Design the lid of a small greased gearbox in a toy robot; 200,000 a year, two per robot. It supports one end of two gear pins and the output shaft, and keeps hair out.

Datum: output axis, on the case's open rim; x, y in mm, z outward.
- Rim: 1.3 wall, outline a belt round (0, 0) r10.5, (7.1, 8.4) r11.1, (14.5, 22) r3.2, (±5.5, 30.5) r6, (-14.5, 22) r3.2, (-15, 9.5) r3.2.
- Screw bosses, 5 diameter for 2.3 tapping screws, at the three r3.2 centres.
- Pins, 2 diameter, fixed in the case, ending at z = 1: first gear (-1.9, 15.7), its top at z = -3.3; second gear (7.1, 8.4), top at -0.3; that is its pinion, of tip radius 3.1, and its wheel, of tip radius 9.4, ends at -3.6.
- Output gear, acetal: tip radius 8.9, top at -0.2, with a 5.1 hub that passes out through the lid at 160 rpm. Tooth force up to 6 N.
- A wheel of radius 15 turns about the output axis beyond z = 2.4.

The lid is itself a bearing, so it is moulded in PA6, which runs well against a greased acetal hub. The plate is 1.6 mm thick and leaves 0.8 mm to the wheel.

The output hub runs in a 5.3 mm hole. At 160 rpm its surface moves at 0.04 m/s, and 6 N on 5.1 x 1.0 mm, between the hole's chamfers, is 1.2 MPa, so a plain hole is enough.

The two pins end in blind sockets of 2.12 mm, which also shut them in. The first gear sits low, so a 4.2 mm post reaches down to 0.2 mm above it. The post supports the pin close to the gear and limits its end play.

A lip 1.5 mm deep fits inside the case's wall with 0.05 mm of play, so the sockets line up with the pins before the screws go in. It is cut away round the output gear and the screw bosses.

CAD program (OpenSCAD, mm):

```openscad
// Gear cover. x and y are from the output axis; z runs outward from the case's back, so the case's open rim is at z = 11.1.

$fn = 96;
eps = 0.01;

DRAFT = 1;
CLEAR_D = 2.6;
BOSS_D = 5;
SEAT = 1.6;
MODULE = 0.5;
PINION_TEETH = 10;
WHEEL_TEETH = 36;
OUTPUT_TEETH = 34;
PIN_D = 2;
PIN_L = 12;
MOTOR_RISE = 27;   // the motor above the axle
SECOND_LEAN = 40;  // the second gear's lean from upright
CASE_H = 11.1;
CASE_WALL = 1.3;
GEAR_FACE = 2.5;
PINION_FACE = 3.3;
GEAR_STEP = 3;
FIRST_Z = 2;
OUTPUT_HUB_D = 5.1;
CASE_SCREWS = [[14.5, 22], [-14.5, 22], [-15, 9.5]];  // centres of the screw bosses
LIP_H = 1.5;
LIP_DRAFT = 4;

function polar(radius, angle, centre = [0, 0]) = centre + radius * [cos(angle), sin(angle)];
function bearing_to(a, b) = atan2(b.y - a.y, b.x - a.x);

STAGE = MODULE * (PINION_TEETH + WHEEL_TEETH) / 2;
LAST_STAGE = MODULE * (PINION_TEETH + OUTPUT_TEETH) / 2;
SECOND_AT = polar(LAST_STAGE, 90 - SECOND_LEAN);
MOTOR_AT = [0, MOTOR_RISE];
FIRST_AT = polar(STAGE, bearing_to(SECOND_AT, MOTOR_AT) + acos(norm(MOTOR_AT - SECOND_AT) / 2 / STAGE), SECOND_AT);

// x, y, radius
CASE_CIRCLES = [
    [0, 0, 10.5],
    [SECOND_AT.x, SECOND_AT.y, 11.1],
    [CASE_SCREWS[0].x, CASE_SCREWS[0].y, 3.2],
    [5.5, MOTOR_RISE + 3.5, 6],
    [-5.5, MOTOR_RISE + 3.5, 6],
    [CASE_SCREWS[1].x, CASE_SCREWS[1].y, 3.2],
    [CASE_SCREWS[2].x, CASE_SCREWS[2].y, 3.2]
];

post = FIRST_Z + GEAR_FACE + PINION_FACE + 0.2;
r = PIN_D / 2 + 0.06;

// The case's outline, grown at its foot and raised by h; it widens upward by the draft.
module case_block(h, grow = 0, draft = 0) {
    hull()
        for (c = CASE_CIRCLES)
            translate([c.x, c.y, 0])
                cylinder(h = h, r1 = c.z + grow, r2 = c.z + grow + h * tan(draft));
}

// A round bar of diameter d at its foot, which widens upward by the draft.
module rod(d, length, draft = DRAFT) {
    cylinder(h = length, r1 = d / 2, r2 = d / 2 + length * tan(draft));
}

// A through hole with a lead-in at both ends.
module bore(d, bottom, top) {
    rotate_extrude()
        polygon([
            [0, bottom - eps], [d / 2 + 0.2, bottom - eps], [d / 2 + 0.2, bottom],
            [d / 2, bottom + 0.3], [d / 2, top - 0.3],
            [d / 2 + 0.2, top], [d / 2 + 0.2, top + eps], [0, top + eps]
        ]);
}

// A blind hole for a gear's pin, with a lead-in at its mouth.
module socket(mouth, end) {
    rotate_extrude()
        polygon([
            [0, mouth - eps], [r + 0.35, mouth - eps], [r + 0.35, mouth],
            [r, mouth + 0.35], [r, end], [0, end]
        ]);
}

// sets the cover to the case, above the gears
module lip() {
    difference() {
        translate([0, 0, CASE_H - LIP_H])
            case_block(LIP_H + eps, -CASE_WALL - 0.05 - LIP_H * tan(LIP_DRAFT), LIP_DRAFT);
        translate([0, 0, CASE_H - LIP_H - 1])
            case_block(LIP_H + 2, -CASE_WALL - 1.25);
        translate([0, 0, 5])
            cylinder(h = 10, d = 21);
        for (at = CASE_SCREWS)
            translate([at.x, at.y, 5])
                cylinder(h = 10, d = BOSS_D + 2);
    }
}

module cover() {
    difference() {
        union() {
            translate([0, 0, CASE_H])
                case_block(SEAT);
            lip();
            translate([FIRST_AT.x, FIRST_AT.y, post])
                rod(4.2, GEAR_STEP + 0.5);
        }
        translate(FIRST_AT)
            socket(post, PIN_L + 0.3);
        translate(SECOND_AT)
            socket(CASE_H, PIN_L + 0.3);
        for (at = CASE_SCREWS)
            translate([at.x, at.y, CASE_H - eps])
                cylinder(h = 3, d = CLEAR_D);
        bore(OUTPUT_HUB_D + 0.2, CASE_H, CASE_H + SEAT);
    }
}

cover();
```
